Please design the cross ties of our cabinet. Each joins two steel walls whose inner faces are 242 mm apart, with one M6 × 16 screw at each end through a 5 mm wall. Three per machine, 300 a year, all alike.

Take the line between the two M6 screws as datum. Sheet panels lie against the tie 10 mm outside that line; at two of the three ties they are held by M5 screws 80 mm to each side of the middle. At one tie a push handle shares those screws, which then reach 15.5 mm into the tie; allow for a 300 N pull on the handle. At the rear two ties sit one above the other, with their lines 22 mm apart. It is dry indoors, and nobody sees them.

The panel face lies 10 mm from the screw line and the neighbouring tie 22 mm above, so a 20 mm square bar fits: its face meets the panel, and 2 mm stays free between the stacked pair. Square 6061 bar comes to size, so the work is sawing to 242 mm, drilling and tapping. It needs no coating in a dry cabinet.

Each end has an M6 thread 14 mm deep, for the 11 mm of screw that passes the wall. The two M5 holes are threaded right through, which suits the long handle screws as well as the short panel ones.

Strength is no issue. Half of 300 N, 41 mm from the end, makes 6.2 Nm, and on the section left beside an M5 hole that is about 6 MPa.

The model, in build123d:

```python
"""Tie bar."""

from build123d import *

PITCH = {2: 0.4, 2.5: 0.45, 3: 0.5, 4: 0.7, 5: 0.8, 6: 1, 8: 1.25, 10: 1.5, 12: 1.75}
WALL_X = 121
PANEL_SCREW_X = 80
TIE = 20  # square tie bars
EAST = (1, 0, 0)
HANGING = (Align.CENTER, Align.CENTER, Align.MAX)
CUT = Mode.SUBTRACT


def slab(x0, x1, y0, y1, z0, z1, r=0, mode=Mode.ADD):
    """A block, or a pocket, with round upright corners."""
    with BuildSketch(Plane.XY.offset(z0)) as outline:
        with Locations(((x0 + x1) / 2, (y0 + y1) / 2)):
            RectangleRounded(x1 - x0, y1 - y0, r) if r else Rectangle(x1 - x0, y1 - y0)
    extrude(outline.sketch, z1 - z0, mode=mode)


def post(w, depth, z0, z1, r=0, mode=Mode.ADD):
    slab(-w / 2, w / 2, -depth / 2, depth / 2, z0, z1, r, mode)


def bore(spots, out, d, depth, mode=CUT):
    """Holes that begin at the spots, in a face that looks toward out."""
    with Locations(*[Plane(spot, z_dir=out) for spot in spots]):
        Cylinder(d / 2, depth, align=HANGING, mode=mode)


def tapped(spots, out, d, depth):
    """Blind threads, with the tap drill running on past them."""
    bore(spots, out, d, depth)
    bore(spots, out, round(d - PITCH[d], 1), depth + 2 * PITCH[d])


with BuildPart() as part:
    post(TIE, TIE, -WALL_X, WALL_X)
    for a in (-1, 1):
        tapped([(0, 0, a * WALL_X)], (0, 0, a), 6, 14)
    bore([(TIE / 2, 0, a * PANEL_SCREW_X) for a in (-1, 1)], EAST, 5, TIE)

result = part.part
```
